The elbow of a robot arm carries the forearm's drive and bearings. Datum: the forearm's axis, straight above the elbow pivot; x forward, y left, z up.

- Pivot at z = -150: two 40 mm trunnions, flanges seated at y = ±100, each with four M6 on 56 mm. The lower arm's head between them is 120 mm wide.
- Tie rod pin at x = -145, z = -150: 25 mm left, 20 mm right, 132 mm clear between. The rod pulls 19 kN.
- Reducer, from behind: 116 mm body, 147 mm flange seated at x = 180, eight M6 on 133 mm.
- Forearm bearing, 125 × 13 mm, and seal, 125 × 12 mm, ending at x = 425.
- A motor cover closes the rear at x = 105. Gears in the shared oil: 150 mm on the axis, 66 mm at y = -103, z = -22; a motor also at y = 103.
- A buffer meets the underside at x = 138, z = -101.
- On top, an air valve: two M5, 64 mm apart, at x = 335, z = 104.
- On the right ear, a junction box: two M6 at x = -84, z = -130 and -170.
- Hose clips, one M6 each: two on the left ear at x = -80, z = -126 and -171, and one on the left of the nose at x = 385, y = 78, z = 0.

It rides on the arm, so it must be light. 400 a year.

This piece joins two axes that cross at a distance, and it is also an oil bath. A hollow casting does that without joints that could leak. I use A356, heat-treated, because every kilogram here loads the shoulder. It is sand-cast on its side with cores for the bore and for the gap between the ears.

The rear follows the gears: a drum with a lobe on each side. Its 17 mm wall gives the cover a broad sealing face and room for M6 threads. Ahead of the reducer the body narrows to a nose, just under 9 mm thick over the forearm bearing.

Two ears reach down to the pivot. They stand 128 mm apart as cast, 4 mm clear of the arm's head on each side, and are milled to 132 mm at the rod pin. There they are 34 mm thick. Half the rod's pull on the 20 mm end gives 9,500 / (20 × 34) = 14 MPa.

The drum's underside forms the buffer's striking place, and a raised pad takes the valve.

CAD program (FreeCAD, mm):

```python
"""Elbow housing."""

import FreeCAD as App
import Part
from FreeCAD import Vector
import math

X, Y, Z, ORIGIN = Vector(1, 0, 0), Vector(0, 1, 0), Vector(0, 0, 1), Vector(0, 0, 0)
ELBOW_RISE = 150
CRANK = 145  # from the elbow pivot back to the tie rod's pin
STOCK, DRAFT = 3, 1.5  # machining allowance and draft of the castings
LEAD_IN = 0.6
MILLED = 0.1  # more play where a large seat or pilot is milled round
PITCH = {3: 0.5, 4: 0.7, 5: 0.8, 6: 1, 8: 1.25, 10: 1.5, 12: 1.75, 16: 2}


def polar(radius, degrees):
    return Vector(radius * math.cos(math.radians(degrees)), radius * math.sin(math.radians(degrees)), 0)


def facing(up, at=ORIGIN):
    """The plane through a point that looks along up. Its x is the piece's X, or the piece's Y if it looks along X."""
    x_dir = Y if abs(up.x) > 0.9 else X
    return App.Placement(Vector(*at), App.Rotation(x_dir, up.cross(x_dir), up, "ZXY"))


def normal(plane):
    return plane.Rotation.multVec(Z)


def offset(plane, distance):
    return App.Placement(plane.Base + normal(plane) * distance, plane.Rotation)


def on(plane, points):
    """The plane, shifted to each of the points."""
    return [App.Placement(plane.multVec(Vector(*p)), plane.Rotation) for p in points]


def bolt_circle(d, count, start=0):
    return [polar(d / 2, start + 360 * k / count) for k in range(count)]


def corners(width, height, x=0, y=0):
    return [(x + i * width / 2, y + j * height / 2) for i, j in ((1, 1), (-1, 1), (-1, -1), (1, -1))]


def rod(plane, d, low, high):
    return Part.makeCylinder(d / 2, high - low, offset(plane, low).Base, normal(plane))


def hull(*circles, grow=0):
    """The outline of a band drawn round circles (x, y, radius), given anticlockwise."""
    discs = [(Vector(x, y, 0), r + grow) for x, y, r in circles]
    pairs = list(zip(discs, discs[1:] + discs[:1]))
    normals = [math.degrees(math.atan2((b - a).y, (b - a).x) - math.acos((r - s) / (b - a).Length)) for (a, r), (b, s) in pairs]
    band = []
    for k, ((a, r), (b, s)) in enumerate(pairs):
        sweep = (normals[k] - normals[k - 1]) % 360
        band.append(Part.Arc(*[a + polar(r, normals[k - 1] + sweep * f) for f in (0, 0.5, 1)]).toShape())
        band.append(Part.LineSegment(a + polar(r, normals[k]), b + polar(s, normals[k])).toShape())
    return Part.Wire(band)


def disc(d):
    return Part.Wire([Part.Circle(ORIGIN, Z, d / 2).toShape()])


def oblong(width, height, radius, x=0, y=0):
    return hull(*[(u, v, radius) for u, v in corners(width - 2 * radius, height - 2 * radius, x, y)])


def drafted(circles, plane, height, edge=0, draft=DRAFT):
    """The hull of circles drawn up from a plane with draft, its far edge rounded."""
    far = hull(*circles, grow=-height * math.tan(math.radians(draft)))
    far.translate(Z * height)
    block = Part.makeLoft([hull(*circles), far], True, True)
    if edge:
        block = block.makeFillet(edge, [e for e in block.Edges if e.CenterOfMass.z > height - 0.01])
    return block.transformed(plane.toMatrix())


def drafted_pair(circles, y, height, edge):
    """The hull of circles (x, z, radius) drawn outwards with draft on both sides of the piece, from y and from -y."""
    turned = [(u, -v, r) for u, v, r in reversed(circles)]
    return [drafted(circles, facing(-Y, Y * -y), height, edge), drafted(turned, facing(Y, Y * y), height, edge)]


def holes(face, at, d, depth, kind="drill", through=False, pointed=False):
    """Holes that go into a face: drilled, reamed H7 or tapped. A blind thread is drilled three pitches deeper."""
    mouths = on(face, at)
    solids = [rod(m, d, -depth, 0.5) for m in mouths]
    if kind == "tap" and not through:
        tap_drill = round(d - PITCH[d] + 0.01, 1)
        solids += [rod(m, tap_drill, -depth - 3 * PITCH[d], 0) for m in mouths]
    if pointed:  # ends in a twist drill's point
        solids += [Part.makeCone(0, d / 2, 0.3 * d, offset(m, -depth - 0.3 * d).Base, normal(m)) for m in mouths]
    return solids


def seat(face, at, steps, above=0, fit=0):
    """A stepped bore (diameter, depth). above: metal that stands over its face. fit: the step that is H7 and has a lead-in."""
    outline, top = [(0, above + 0.5)], above + 0.5
    for k, (d, depth) in enumerate(steps):
        if k == fit:
            mouth = min(top, 0)
            if top > 0:
                outline.append((d / 2 + LEAD_IN, top))
            outline += [(d / 2 + LEAD_IN, mouth), (d / 2, mouth - LEAD_IN)]
        else:
            outline.append((d / 2, top))
        top = -depth
        outline.append((d / 2, top))
    cutter = half_section(outline + [(0, top)]).revolve(ORIGIN, Z, 360)
    return [cutter.transformed(m.toMatrix()) for m in on(face, at)]


def flat(face, outline, above=STOCK):
    """A milled face or pocket: all within the outline is taken away, from the height above down to the face."""
    return [Part.Face(outline.transformed(face.toMatrix())).extrude(normal(face) * (above + 0.5))]


def sync_mark(at, looks):
    """A dimple that lines up with its mate on the next link when the axis stands at zero."""
    return holes(facing(looks, at), CENTRE, 3, 1, pointed=True)


def half_section(points):
    return Part.Face(Part.makePolygon([Vector(r, 0, z) for r, z in points + points[:1]]))


CENTRE = [(0, 0)]


def flipped(points):
    return [(x, -y) for x, y in points]


# The roll reducer
ROLL_BODY, ROLL_FLANGE, ROLL_FLANGE_Z = 116, 147, (16, 32)
ROLL_CASE_BOLTS = (6, 133, 8, 22.5)  # thread, circle, count, first angle
PIN_BEARING = (20, 42, 12)

ELBOW_SEAL = (40, 55, 7)
EAR_INNER, EAR_OUTER = 66, 100
PIN_SHANK = 25
TRUNNION_BOLTS = bolt_circle(56, 4, 45)
ROLL_MODULE = 1.5
ROLL_PINION_TEETH = 42
ROLL_WHEEL_TEETH = 98
MOTOR_OFFSET, MOTOR_DROOP = ROLL_MODULE * (ROLL_PINION_TEETH + ROLL_WHEEL_TEETH) / 2, 12
LOBE_Y, LOBE_Z, _ = polar(MOTOR_OFFSET, -MOTOR_DROOP)
HOUSING_REAR, DRUM_FRONT, NOSE_X, ROLL_FACE = 105, 168, 425, 196
DRUM_RISE, DRUM_R, LOBE_R = 12, 113, 57
DRUM_ROWS = [(HOUSING_REAR - STOCK, 0, LOBE_Y), (DRUM_FRONT + 2, 0, LOBE_Y), (198, -28, 62)]  # x, growth, spread of the lobes
NOSE_ROWS = [(160, 100), (205, 99), (250, 90), (300, 79), (350, 73), (NOSE_X + STOCK, 72)]  # x, radius
NOSE_BEARING, NOSE_SEAL = (100, 125, 13), (100, 125, 12)
NOSE_SEAT = NOSE_BEARING[2] + NOSE_SEAL[2] + 2
VALVE_PAD = facing(Z, (335, 0, 104))
NOSE_CLIP = facing(Y, (385, 78, 0))
BOX_AT = (-84, -146)
EAR = [(-CRANK, -ELBOW_RISE, 30), (0, -ELBOW_RISE, 50), (135, -134, 32), (0, -ELBOW_RISE, 50)]
EAR_ROOT = [(142, -132, 31), (228, -46, 14), (146, -50, 35)]


def behind(x, y=0, z=0):
    """The face at x that looks to the rear. Its x is the piece's Y and its y the piece's -Z."""
    return facing(-X, (x, y, z))


def drum_outline(grow=0, spread=LOBE_Y):
    return hull((0, DRUM_RISE, DRUM_R), (-spread, LOBE_Z, LOBE_R), (0, DRUM_RISE, DRUM_R), (spread, LOBE_Z, LOBE_R), grow=grow)


def ear_face(side, x=0, z=-ELBOW_RISE):
    return facing(Y * side, (x, side * EAR_OUTER, z))


def ear_features(side):
    return [
        *flat(ear_face(side), oblong(280, 130, 12, -62)),
        *seat(ear_face(side), CENTRE, [(ELBOW_SEAL[0], EAR_OUTER - EAR_INNER + 3)]),
        *holes(ear_face(side), TRUNNION_BOLTS, 6, 14, "tap"),
    ]


ROLL_SEAT = behind(ROLL_FACE - ROLL_FLANGE_Z[0])
DRUM_THREADS = holes(behind(HOUSING_REAR), [(side * y, -z) for side in (1, -1) for y, z in ((38, 109), (110, 43.5), (30, -88))], 6, 14, "tap")
DRUM_DOWELS = [(80, 80), (-80, 80)]
BOX_THREADS = holes(ear_face(-1, *BOX_AT), [(0, 16), (0, -24)], 6, 14, "tap")
VALVE_THREADS = holes(VALVE_PAD, [(-32, 0), (32, 0)], 5, 12, "tap")
HOUSING_BACK = [
    *flat(behind(HOUSING_REAR), drum_outline(2).rotated(ORIGIN, Z, 180)),
    *seat(ROLL_SEAT, CENTRE, [(ROLL_FLANGE + 3, 0), (ROLL_BODY + MILLED, 22)], STOCK, fit=1),
    *holes(ROLL_SEAT, bolt_circle(*ROLL_CASE_BOLTS[1:]), ROLL_CASE_BOLTS[0], 16, "tap"),
    *DRUM_THREADS,
    *holes(behind(HOUSING_REAR), flipped(DRUM_DOWELS), 8, 12, "ream"),
    *flat(behind(-CRANK + 24, 0, -ELBOW_RISE), oblong(2 * EAR_INNER, 110, 10), 56),
]
HOUSING_FRONT = [*flat(facing(X, X * NOSE_X), disc(270)), *seat(facing(X, X * NOSE_X), CENTRE, [(NOSE_BEARING[1], NOSE_SEAT)])]
HOUSING_RIGHT = [*ear_features(-1), *BOX_THREADS]
EAR_CLIPS = holes(ear_face(1, -80), [(0, -24), (0, 21)], 6, 11, "tap")
HOUSING_LEFT = [*ear_features(1), *EAR_CLIPS, *flat(NOSE_CLIP, disc(46)), *holes(NOSE_CLIP, CENTRE, 6, 11, "tap")]
EAR_HOLES = [
    hole
    for d, y in ((PIN_SHANK, EAR_OUTER), (PIN_BEARING[0], -EAR_INNER))
    for hole in holes(offset(ear_face(1, -CRANK), y - EAR_OUTER), CENTRE, d, EAR_OUTER - EAR_INNER, "ream", True)
]
HOUSING_MARKS = [*sync_mark((0, -EAR_INNER - 6, -ELBOW_RISE - EAR[1][2]), -Z), *sync_mark((NOSE_X - 5, 0, NOSE_ROWS[-1][1]), Z)]
HOUSING_TOP = [*flat(VALVE_PAD, oblong(116, 70, 12)), *VALVE_THREADS]


def housing_skin():
    ears = drafted_pair(EAR, EAR_INNER - 2, EAR_OUTER - EAR_INNER + 2 + STOCK, 5)
    roots = drafted_pair(EAR_ROOT, EAR_INNER - 3, EAR_OUTER - EAR_INNER + 2, 8)
    drum = Part.makeLoft([drum_outline(grow, spread).transformed(facing(X, X * x).toMatrix()) for x, grow, spread in DRUM_ROWS], True, True)

    rows = [Vector(x, r, 0) for x, r in NOSE_ROWS]
    spline = Part.BSplineCurve()
    spline.interpolate(rows)
    ends = Part.makePolygon([rows[-1], Vector(rows[-1].x, 0, 0), Vector(rows[0].x, 0, 0), rows[0]])
    nose = Part.Face(Part.Wire([spline.toShape()] + ends.Edges)).revolve(ORIGIN, X, 360)

    # the valve pad, with a fillet where it meets the nose
    pad = drafted([(x, y, 14) for x, y in corners(100 - 2 * 14, 52 - 2 * 14)], offset(VALVE_PAD, -40), 40 + STOCK, draft=6)
    nose = nose.fuse(pad)
    nose = nose.makeFillet(8, [e for e in nose.Edges if e.BoundBox.ZMin > 50 and e.BoundBox.ZMax < 100])

    height = 14 + STOCK
    clip = Part.makeCone(16, 16 - height * math.tan(math.radians(6)), height, offset(NOSE_CLIP, -14).Base, Y)
    return drum.fuse([nose, *ears, *roots, clip]).removeSplitter()


def housing_room():
    """The gear room and the bore for the forearm, run out at both ends."""
    floor = ROLL_SEAT.Base.x - STOCK
    bore = [(floor - 20, 79), (floor, 77), (floor, 55), (floor + 26, 55), (floor + 34, 84), (250, 79), (300, 68), (350, 58), (NOSE_X + 50, 58)]
    outline = drum_outline(-17).transformed(facing(X, X * (HOUSING_REAR - 20)).toMatrix())
    room = Part.Face(outline).extrude(X * (DRUM_FRONT - HOUSING_REAR + 18))
    room = room.makeFillet(5, [e for e in room.Edges if e.CenterOfMass.x > DRUM_FRONT - 2 - 0.01])
    points = [(bore[0][0], 0), (bore[-1][0], 0), *bore[::-1]]
    section = Part.Face(Part.makePolygon([Vector(x, r, 0) for x, r in points + points[:1]]))
    return [room, section.revolve(ORIGIN, X, 360)]


def housing_casting():
    return housing_skin().cut([*housing_room(), rod(facing(Y, Z * -ELBOW_RISE), 32, -2 * EAR_OUTER, 2 * EAR_OUTER)])


housing = housing_casting()
housing = housing.cut([*HOUSING_BACK, *HOUSING_FRONT, *HOUSING_RIGHT, *HOUSING_LEFT, *HOUSING_TOP, *EAR_HOLES, *HOUSING_MARKS])

result = housing.removeSplitter()
Part.show(result)
```
